To read a microscope table's left-right position to 0.1 mm, a small marked plate travels with the table along a fixed scale of white 1 mm lines on black. It lies in a recess of the table's top plate, 17.8 mm long, 13.2 mm from front to back and 0.8 mm deep, open at the front and rear; measured from the recess's rear edge, the scale begins 0.5 mm further back, level with the top plate's surface, and a loose glass pane begins 13.5 mm in front. It carries no load, but specimens and hands slide over it and it is wiped with a damp cloth. The yearly need is 1,000.

Ten divisions over 9 mm are each 0.9 mm, 0.1 mm less than those of the scale. The line that meets a scale line therefore gives the tenths.

The eleven lines start at the rear edge, so only the 0.5 mm gap parts them from the scale. The first and last are 3.4 mm long, the middle one 2.8 mm and the others 2.2 mm, which lets the eye count them. They are V-cuts 0.3 mm wide and 0.15 mm deep.

The plate is 0.8 mm thick and fills the recess's depth. Its top is then level with both the table and the scale: there is no edge to catch a specimen, and no step that would shift the reading with the angle of view. At 17.5 mm long it has 0.15 mm of play at each end. Once it is glued, that moves only the zero, not a measured distance.

I laser-cut it from aluminium 6061-T6 sheet, engrave it, anodise it black and fill the lines white.

The part in build123d (millimetres):

```python
"""X vernier. Its origin is the middle of the underside, with +y to the rear: the recess's rear edge is at y = TAB_W / 2."""

from build123d import *

DEPTH = 155
LABEL_T = 0.8
BAR_W = 20
BAR_Y = DEPTH / 2 - BAR_W
TOP_REAR = BAR_Y - 0.5
GLASS_W = 96
GLASS_PLAY = 0.3
GLASS_Y = -4.5
TAB_L = 17.5
TAB_W = TOP_REAR - GLASS_Y - GLASS_W / 2 - GLASS_PLAY
TICK = 0.15  # depth, and half the width
VERNIER = [(0.9 * n - 4.5, 3.4 if n % 10 == 0 else 2.8 if n == 5 else 2.2) for n in range(11)]
UP = (Align.CENTER, Align.CENTER, Align.MIN)


def engrave(face, ticks):
    """V ticks that run in from an edge; face has its x along that edge and its y across the work."""
    for length in {length for _, length in ticks}:
        with BuildSketch(Plane(face * Rot(90, 0, 0))) as vees:
            with Locations(*[(at, 0) for at, long in ticks if long == length]):
                RegularPolygon(TICK, 4)
        extrude(vees.sketch, -length, mode=Mode.SUBTRACT)


with BuildPart() as tab:
    Box(TAB_L, TAB_W, LABEL_T, align=UP)
    engrave(Pos(0, TAB_W / 2, LABEL_T) * Rot(0, 0, 180), VERNIER)

result = tab.part
```
